A robot paints a line close beside kerbs with a nozzle on its right flank. This part slides along the kerb and keeps valve and nozzle from harm.

Datum: the nozzle's axis at road level; outboard and up are positive.
- Nozzle tip 40 up; soft skirt 35 in diameter.
- Two M4 valve screws, heads 7.6 across, at ±7 along the travel. They are set anywhere from 79 to 89 up, with a key from outboard.
- A steel guard tube, 12 in diameter, runs along the travel at -9 and 125 up.
- Two steel ribs, 3 thick, stand at ±51.5 along the travel. Their outer edges are at 21, from 40 to 119 up.
- The kerb may be no more than 40 from the nozzle's axis.
- Objects 25 high pass beneath, and the machine drives both ways.
- Kerb load: 300 N inward at mid-length.
- 200 a year, outdoors.

This is a skid, so it has a flat to slide on and a lead-in at both ends. The flat is about 110 long, with its inner face at 21, against the ribs, and 3.5 clear of the skirt. Its outer face at 24 sets the distance to the kerb.

The wings lean back at 30° and end in short straights welded under the guard tube. The lower edge is at 32, below the nozzle tip but above a 25 object. Along the wings it climbs to 72, so it rides over things instead of catching them.

300 N between ribs 100 apart gives 7.5 N m at mid-span. At 3 thick and 87 high that is 57 MPa, and about 66 at the slots: little for S235.

Two upright slots, 19.5 × 9, pass screw heads and key over the whole adjustment. Laser and folding make it from one strip. Plain steel welds to the tube and ribs.

The part in CadQuery (millimetres):

```python
"""Side nozzle tab."""

import math
import cadquery as cq

PIPE_D = 12
GUARD_X = 281
GUARD_LEVELS = (125, 220)
VALVE_Z = 55
VALVE_SCREW_Y = 7
VALVE_SCREW_Z = 27
BRACKET_T = 3
BRACKET_LOW = 72
SKIRT_D = 35
SIDE_NOZZLE_X, SIDE_TAB_FLAT, SIDE_TAB_ANGLE, SIDE_TAB_END, SIDE_TAB_LOW, SIDE_TAB_PLAY = 290, 112, 30, 22, 32, 3.5
SIDE_TAB_X, SIDE_TAB_TOP, KEY_SLOT = SKIRT_D / 2 + SIDE_TAB_PLAY, GUARD_LEVELS[0] - PIPE_D / 2, (19.5, 9)
SIDES = (-1, 1)


def polar(r, angle):
    return r * math.cos(math.radians(angle)), r * math.sin(math.radians(angle))


def strip_side(points, d):
    """One side of the folded strip, at a distance d in x from its middle line, with sharp bends."""
    end, *bends = points
    shift = d * math.tan(math.radians(SIDE_TAB_ANGLE / 2))
    side = [(end[0] + d, end[1])] + [(x + d, y + shift) for x, y in bends]
    return side + [(x, -y) for x, y in side[::-1]]


flat, rail = SIDE_TAB_X + BRACKET_T / 2, GUARD_X - SIDE_NOZZLE_X
across, along = polar(1, 90 - SIDE_TAB_ANGLE)
wing = (flat - rail) / across
half = [(rail, SIDE_TAB_FLAT / 2 + wing * along + SIDE_TAB_END), (rail, SIDE_TAB_FLAT / 2 + wing * along), (flat, SIDE_TAB_FLAT / 2)]
ramp = [(12, SIDE_TAB_LOW), (wing - 4, BRACKET_LOW), (2 * wing, BRACKET_LOW), (2 * wing, SIDE_TAB_LOW)]

# a folded strip with an inside radius of one thickness
bend_zone = half[0][1] - SIDE_TAB_END / 2
tab = (
    cq.Workplane("XY", origin=(0, 0, SIDE_TAB_LOW))
    .polyline(strip_side(half, BRACKET_T / 2) + strip_side(half, -BRACKET_T / 2)[::-1])
    .close()
    .extrude(SIDE_TAB_TOP - SIDE_TAB_LOW)
    .edges("|Z")
    .edges(cq.selectors.BoxSelector((rail, -bend_zone, 0), (flat, bend_zone, SIDE_TAB_TOP)))
    .fillet(BRACKET_T)
    .edges("|Z")
    .edges("(>X or <X) and (not (>Y or <Y))")
    .fillet(2 * BRACKET_T)
)

for side in SIDES:  # the wings' lower edges rise, and ride over what lies on the road
    plane = cq.Plane(
        origin=(flat, side * SIDE_TAB_FLAT / 2, 0),
        xDir=(-across, side * along, 0),
        normal=(side * along, across, 0),
    )
    tab = tab.cut(cq.Workplane(plane).polyline(ramp).close().extrude(SIDE_TAB_END, both=True))

# two slots in line with the screws that set the nozzle's height; screws and key pass through
slots = (
    cq.Workplane("YZ", origin=(SIDE_TAB_X, 0, 0))
    .pushPoints([(s * VALVE_SCREW_Y, VALVE_Z + VALVE_SCREW_Z + 2) for s in SIDES])
    .slot2D(*KEY_SLOT, angle=90)
    .extrude(BRACKET_T)
)

result = tab.cut(slots)
```
